- Four of these end the stroke of a sliding carriage on a panel handling cart, two at each end; 120 a year.
- Datum: the axis of a 30 mm polyurethane buffer with an M8 stud 8 mm long. A floor plate lies 108 mm below it.
- An M12 x 1 proximity switch sits level with the buffer, 38 mm to its outboard side. Only one bracket at each end carries a switch.
- Rear pair: a cross tube stands directly behind, its flat face ending 24 mm below the axis.
- Front pair: an upright 8 mm stay stands behind, 13 to 21 mm inboard of the axis and up to 12 mm above it; its edge is open from 14 to 46 mm below the axis. A turning shaft passes through there, 30 mm below the axis, its surface 14.5 mm behind the buffer's seat.
- Push: 4.5 kN each, or 9 kN if the other buffer doesn't touch.

Standing alone on the floor plate, a thin bracket would fold: 4.5 kN x 108 mm on a section 77 x 8 mm is about 590 MPa. So I let the tube or the stay behind it take the push, and weld the bracket to that as well as to the floor.

At the rear the free height is then 24 mm. Even with 9 kN on one buffer, 9,000 x 24 / 821 mm³ gives 263 MPa, under the 355 of S355. Eight millimetres also matches the buffer's stud and leaves 6.5 mm to the turning shaft.

The shape is a laser-cut rectangle, 77 x 125 mm, with its top corners rounded to 8 mm. It is tapped M8 and M12 x 1. All four get both threads; turned half round, one drawing serves left and right, at the cost of two unused holes.

The model, in build123d:

```python
"""Stop bracket. Carries a polyurethane buffer and a proximity switch. Lies flat: the buffer's axis is z, y is up and x outboard."""

from build123d import *

LEG_Z = 390
BELLY_T = 4
BUFFER_Z = 508
STOP_T = 8
LIMIT_DX = 38
CUT = Mode.SUBTRACT
ORIGIN = ((0, 0),)


def rect(x0, x1, y0, y1, r=0, mode=Mode.ADD):
    with Locations(((x0 + x1) / 2, (y0 + y1) / 2)):
        if r:
            RectangleRounded(abs(x1 - x0), abs(y1 - y0), r, mode=mode)
        else:
            Rectangle(abs(x1 - x0), abs(y1 - y0), mode=mode)


def discs(d, spots=ORIGIN, mode=Mode.ADD):
    with Locations(*spots):
        Circle(d / 2, mode=mode)


def holes(d, spots=ORIGIN):
    discs(d, spots, CUT)


BELLY_TOP = LEG_Z + 6 + BELLY_T

with BuildPart() as piece:
    with BuildSketch() as plate:
        rect(-25, LIMIT_DX + 14, BELLY_TOP - BUFFER_Z, 17)
        fillet(plate.vertices().group_by(Axis.Y)[-1], 8)
        holes(8)
        holes(12, [(LIMIT_DX, 0)])
    extrude(amount=STOP_T)

result = piece.part
```
